Seven of these a year hold the lower deck of a hanging mock-up 28 mm below the upper one, face to face. Each takes an M2.5 screw on its axis at either end; the screws reach 4.5 to 6 mm into it. Measured from that axis, a battery that slides in and out passes at 5.5 mm on one side, and a round weight stands at 4.8 mm on the other. The lower deck and its load pull with about 40 N in the worst case, and two posts may have to carry it alone. Use is indoors.

The load is small: 20 N on one M2.5 thread is about 6 MPa over its 3.4 mm² stress area. Space and handling therefore settle the shape.

Hexagon bar of 6.35 mm, in aluminium 6061-T6, gives a spanner something to hold while the second screw is tightened. Its corners reach 3.7 mm from the axis, so it clears the battery by 1.8 mm and the weight by 1.1 mm. Around the M2.5 thread it leaves 1.9 mm of wall at the flats.

Each post is sawn, then faced, drilled and tapped from both ends in the lathe. The length is 28 mm, the gap itself, and it is the one size that must match across all seven, or the lower deck will be pulled out of flat.

The thread runs 7.5 mm deep, so the longest screw stops 1.5 mm short of its end. The drill goes to 9 mm, to give the tap room.

The part in build123d (millimetres):

```python
"""Deck post."""

import math
from build123d import *

PITCH = {2.5: 0.45, 3: 0.5, 4: 0.7, 8: 1.25, 10: 1.5}
POST_AF, POST_H, POST_THREAD, POST_DRILL = 6.35, 28, 7.5, 9
DRILL_HALF_ANGLE = math.radians(59)
UP = (Align.CENTER, Align.CENTER, Align.MIN)
CUT = Mode.SUBTRACT


def pin(d, height, *places, mode=Mode.ADD):
    """Upright cylinders that stand at the places."""
    with Locations(*places):
        Cylinder(d / 2, height, align=UP, mode=mode)


def drilled_hole(d, depth, z, way):
    """A blind hole with its drill's point, on the z axis of the present places; it enters at z and runs up (1) or down (-1)."""
    with Locations(Location((0, 0, z), (0 if way > 0 else 180, 0, 0))):
        Cylinder(d / 2, depth, align=UP, mode=CUT)
        with Locations((0, 0, depth)):
            Cone(d / 2, 0, d / 2 / math.tan(DRILL_HALF_ANGLE), align=UP, mode=CUT)


def tapped_hole(m, thread, drilled, z, way):
    drilled_hole(m - PITCH[m], drilled, z, way)
    pin(m, thread, (0, 0, min(z, z + way * thread)), mode=CUT)


with BuildPart() as post:
    with BuildSketch():
        RegularPolygon(POST_AF / 2, 6, major_radius=False)
    extrude(amount=POST_H)
    tapped_hole(2.5, POST_THREAD, POST_DRILL, 0, 1)
    tapped_hole(2.5, POST_THREAD, POST_DRILL, POST_H, -1)

result = post.part
```
